We need an adjustable base for a robot's lift motor. Datum: motor axis with the belt taut, on the arm's post tops; x points to the driven pulley.

- Posts: M4 threads at (±16, ±41), each post 11 mm across.
- Motor: stands shaft down on a 60 mm square, 28 mm high spacer, with four M5 screws on a 70 mm circle that come through from above.
- The belt is already in place, 18.5 mm up. Its loop is 34 mm wide at the motor and 38 mm wide 32 mm ahead. The motor unit is lowered into it complete, so nothing may cross the loop.
- Travel: 8 mm forward to hook the belt in, 2 mm back to tighten it, finely adjustable.
- Another motor, 40 mm wide, stands behind x = −36.

The belt pulls 120 N at peak. 800 robots a year, one each.

The plate must slide, hold threads and pass a closed belt. I cut it by laser from 4 mm S235, tap it, fold one tab and zinc plate it. It is steel because the M5 screws have only 4 mm, or five threads, to hold in.

It measures 64 × 94 mm and has a U-shaped mouth, 38 mm wide, open toward the driven pulley and running 25 mm behind the motor axis. So the whole motor unit goes down past the belt loop.

Four 4.5 mm slots let it move 8 mm forward and 2 mm back. Its rear edge at x = −32 keeps 2 mm from the other motor at full tension.

The tab folds down at one rear corner, in line with a post and beside the other motor. An M4 thread 10 mm below the seat takes the tension screw, which bears on the post's back. The tab's bend starts behind the slot, so the slot isn't distorted.

CAD program (CadQuery, mm):

```python
"""Lift motor plate."""

import cadquery as cq

CLEAR = {4: 4.5}
MOTOR_CIRCLE, MOTOR_SCREW = 70, 5
MOTOR_PLATE_T, MOTOR_PLATE_R, MOTOR_PLATE_CORNER = 4, 4, 3
TAKE_UP, HOOK_TRAVEL = 2, 8  # a slide's travel to tighten its belt; a motor's the other way, so that the belt passes its pulley's flange
TAB_WIDTH, TAB_DEPTH, TAB_SCREW, TAB_ROOT = 12, 15, 10, 17  # its bend begins so far behind the post, clear of the slot
LIFT_PLATE, LIFT_POSTS = (32, 47), (16, 41)  # half sizes
LIFT_MOUTH = (25, 19, 15)  # the plate is open toward the driven pulley and is lowered past the belt: depth behind the motor's axis, half width, radius

posts = LIFT_POSTS
mouth = LIFT_MOUTH

(x, y), t, r = LIFT_PLATE, MOTOR_PLATE_T, MOTOR_PLATE_R
rear = -posts[0] - TAB_ROOT - r - t

opening = (
    cq.Workplane("XY")
    .center((x - mouth[0]) / 2, 0)
    .rect(x + mouth[0], 2 * mouth[1])
    .extrude(t)
    .edges("|Z and <X")
    .fillet(mouth[2])
)

# Slots in which a piece slides back to tighten its belt, and so far forward to slacken it.
slots = (
    cq.Workplane("XY")
    .center((TAKE_UP - HOOK_TRAVEL) / 2, 0)
    .rarray(2 * posts[0], 2 * posts[1], 2, 2)
    .slot2D(HOOK_TRAVEL + TAKE_UP + CLEAR[4], CLEAR[4])
    .extrude(t)
)

motor_holes = (
    cq.Workplane("XY")
    .polarArray(MOTOR_CIRCLE / 2, 45, 360, 4)
    .circle(MOTOR_SCREW / 2)
    .extrude(t)
)

tab = (
    cq.Workplane("XZ", origin=(0, y, 0))
    .moveTo(rear, -TAB_DEPTH)
    .lineTo(rear + t, -TAB_DEPTH)
    .lineTo(rear + t, -r)
    .tangentArcPoint((rear + t + r, 0), relative=False)
    .lineTo(-x, 0)
    .lineTo(-x, t)
    .lineTo(rear + t + r, t)
    .tangentArcPoint((rear, -r), relative=False)
    .close()
    .extrude(TAB_WIDTH)
)

# The thread for the tension screw in a motor plate's tab.
tab_hole = (
    cq.Workplane("YZ", origin=(rear, 0, 0))
    .center(posts[1], -TAB_SCREW)
    .circle(4 / 2)
    .extrude(t)
)

plate = (
    cq.Workplane("XY")
    .box(2 * x, 2 * y, t, centered=(True, True, False))
    .cut(opening)
    .edges("|Z and (>X or (<X and <Y))")
    .fillet(MOTOR_PLATE_CORNER)
    .cut(slots)
    .union(tab)
    .cut(motor_holes)
    .cut(tab_hole)
)

result = plate
```
